We need the chassis-side half of a split wheel rim for a small pneumatic tyre with an inner tube. The datum is the tyre's middle plane, where this half meets the other one face to face.

The tyre's bead seats on 76 mm diameter, and its outer side rests 16 from the datum. The tyre is 159 across and runs at 1 bar. A hub with a 66 mm flange lies against the inside of this half. Its 15.7 pilot passes through, and four M6 bolts on a 53 circle clamp hub and both halves. A bearing housing 32 across reaches into the dish to 9 from the datum.

The wheel takes 348 N in a drop and runs in wet grit. Neither the tube nor a hand may meet a sharp edge. Make 400 a year.

The rim is a thin dish with a flange, and 400 a year doesn't pay for press tools. It is spun from 1.2 DC01 steel over one mandrel, then drilled and powder coated. The section never narrows from the disc to the lip, so it comes straight off the mandrel.

The disc stays flat to a radius of 33.8, enough for the 66 hub flange. A 3 mm inside bend leads to the 76 seat, and the flange's tyre side lies at 16. The edge then turns away from the tyre by 50°, so the tyre meets a curve and not the cut edge. A hand can still reach that edge, and trimming leaves its two corners square and sharp. Both are therefore rounded to 0.4 after trimming, before the rim is coated. Overall the rim is 93 across.

Air pushes the two halves apart with at most 0.1 × π × (79.5² − 38²) = 1,530 N, or 383 N a bolt. The centre hole is 16.0 for the 15.7 pilot, and the bolt holes are 6.6.

The model, in build123d:

```python
"""Inner rim."""

from math import cos, radians, sin
from build123d import *

CLEAR = {3: 3.4, 4: 4.5, 6: 6.6}  # clearance holes
RIM_T, RIM_SEAT_R, RIM_BEND, RIM_DEPTH, RIM_FLANGE_R, RIM_LIP_BEND, RIM_LIP_ANGLE, RIM_LIP = 1.2, 38, 3, 16, 42, 3, 50, 2  # 3 inch bead seat
RIM_BORE, BOLT_CIRCLE, BOLTS = 16, 53, 4
RIM_EDGE = 0.4  # rounds both corners of the trimmed lip, before coating


def round_about(diameter, count, start=45):
    return [(diameter / 2 * cos(radians(start + k * 360 / count)), diameter / 2 * sin(radians(start + k * 360 / count))) for k in range(count)]


WHEEL_BOLTS = round_about(BOLT_CIRCLE, BOLTS)


def rim_line(lift):
    """The rim's section at lift above the face that lies on the mandrel: lines as two points, arcs as three."""
    dish, flare, lip = RIM_BEND + lift, RIM_BEND + RIM_T - lift, RIM_LIP_BEND + lift
    on = lambda centre, r, *angles: [(centre[0] + r * cos(radians(a)), centre[1] + r * sin(radians(a))) for a in angles]
    a = on((RIM_SEAT_R - RIM_T - RIM_BEND, RIM_T + RIM_BEND), dish, -90, -45, 0)
    b = on((RIM_SEAT_R + RIM_BEND, RIM_DEPTH - RIM_BEND), flare, 180, 135, 90)
    c = on((RIM_FLANGE_R, RIM_DEPTH + RIM_T + RIM_LIP_BEND), lip, -90, RIM_LIP_ANGLE / 2 - 90, RIM_LIP_ANGLE - 90)
    return [[(RIM_BORE / 2, RIM_T - lift), a[0]], a, [a[2], b[0]], b, [b[2], c[0]], c, [c[2], *on(c[2], RIM_LIP, RIM_LIP_ANGLE)]]


faces = rim_line(0), rim_line(RIM_T)
with BuildPart() as rim:
    with BuildSketch(Plane.XZ):
        with BuildLine():
            for points in (*faces[0], *faces[1], [f[0][0] for f in faces], [f[-1][-1] for f in faces]):
                (Line if len(points) == 2 else ThreePointArc)(*points)
        make_face()
    revolve(axis=Axis.Z)
    fillet(rim.edges().filter_by(GeomType.CIRCLE).sort_by(Axis.Z)[-2:], RIM_EDGE)  # the lip's cut edge
    with Locations(*WHEEL_BOLTS):
        Hole(CLEAR[6] / 2)

result = rim.part
```
